This platform tops a buoy's aluminium tower, on a welded 575 mm square frame of 45 mm tube. From its centre, with x and y toward the corners, welded posts stand at (45, -300), (172, 170), (-170, -130), (-58, 280), (-165, 170), (-275, -40) and (222, -120), a 16 mm solid mast at (-337, 47), and cable hubs pass at (-32, -30) and (16, 30), each a hexagon 37 mm across corners. M6 screws hold a junction box at (-15, 0), a compass at (85, 215) and a 160 mm rain gauge at (-305, 150). With axes along the sides instead, three radios hang below at (-148, -140), (130, -115) and (100, 150), 26 mm cable grommets sit at (-148, 1), (130, 33) and (-46, 150), and an M12 antenna at (212, 165). Guard-rail struts at the corners each bring up to 260 N m. Salt spray; 20 a year.

Nearly everything here is a hole in a flat sheet, so one laser-cut plate replaces a set of brackets. It is 5052-H32, which resists salt and welds well to the frame, posts and struts.

The outline is the frame's own square, so its edge can be welded to the tubes. The rain gauge's centre falls 34 mm outside it, and the plate grows a round lobe of the gauge's diameter there, which keeps the funnel away from the other instruments.

Five of the seven posts overlap the frame's tubes, so much of their load goes straight down. Under each post is an 8 mm drain, since a closed pipe would hold water; the frame's tubes cover part of some of these holes. Twelve 6.6 mm holes take the M6 screws, from above for the radios and from below for the rest.

The plate is 8 mm thick, for the struts' corners, where it works hardest. Welded 5052 yields at about 80 MPa, and a 6 mm plate would see about 94 at the weld's toe by estimate, some 18% over yield. At 8 mm the stress is about 94 × (6/8)² = 53 MPa; the corners are still to be proof-loaded.

The model, in OpenSCAD:

```openscad
// Top plate.

$fn = 96;

platform_side = 575;
platform_t = 8;  // 6 would yield at the struts' welds
grommet_seat = 26;
riser_spots = [[-32, -30], [16, 30]];
hub_hole = 40;
low_wind_at = [45, -300];
high_wind_at = [172, 170];
short_antenna_at = [-170, -130];
long_antenna_at = [-58, 280];
lantern_at = [-165, 170];
dome_at = [-275, -40];
visibility_at = [222, -120];
rain_gauge_at = [-305, 150];
rain_gauge_d = 160;
rain_gauge_screws = [[-45, 10], [45, 10]];
top_box_at = [-15, 0];
top_box_screws = [[0, -42], [0, 42]];
compass_at = [85, 215];
compass_screws = [[0, -14], [0, 14]];
// mobile, uhf, ais: [u, v, azimuth]
radio_at = [[-148, -140, 90], [130, -115, 90], [100, 150, 180]];
radio_grommet_at = [[-148, 1], [130, 33], [-46, 150]];
gnss_at = [212, 165];
unit_screws = [[-24, 0], [24, 0]];
clear_6 = 6.6;
clear_12 = 13.5;

module holes(d, places) {
    for (p = places) translate(p) circle(d = d);
}

module outline() {
    rotate(45) square(platform_side, center = true);
    translate(rain_gauge_at) circle(d = rain_gauge_d, $fn = 240);
}

linear_extrude(platform_t)
difference() {
    outline();

    // the posts drain
    holes(8, [low_wind_at, high_wind_at, short_antenna_at, long_antenna_at,
              lantern_at, dome_at, visibility_at]);

    // top plate screws
    translate(top_box_at) rotate(45) holes(clear_6, top_box_screws);
    translate(rain_gauge_at) rotate(45) holes(clear_6, rain_gauge_screws);
    translate(compass_at) rotate(45) holes(clear_6, compass_screws);

    holes(hub_hole, riser_spots);

    // radios and GNSS, square to the platform's sides
    rotate(45) {
        for (r = radio_at)
            translate([r[0], r[1]]) rotate(r[2]) holes(clear_6, unit_screws);
        holes(grommet_seat, radio_grommet_at);
        holes(clear_12, [gnss_at]);
    }
}
```
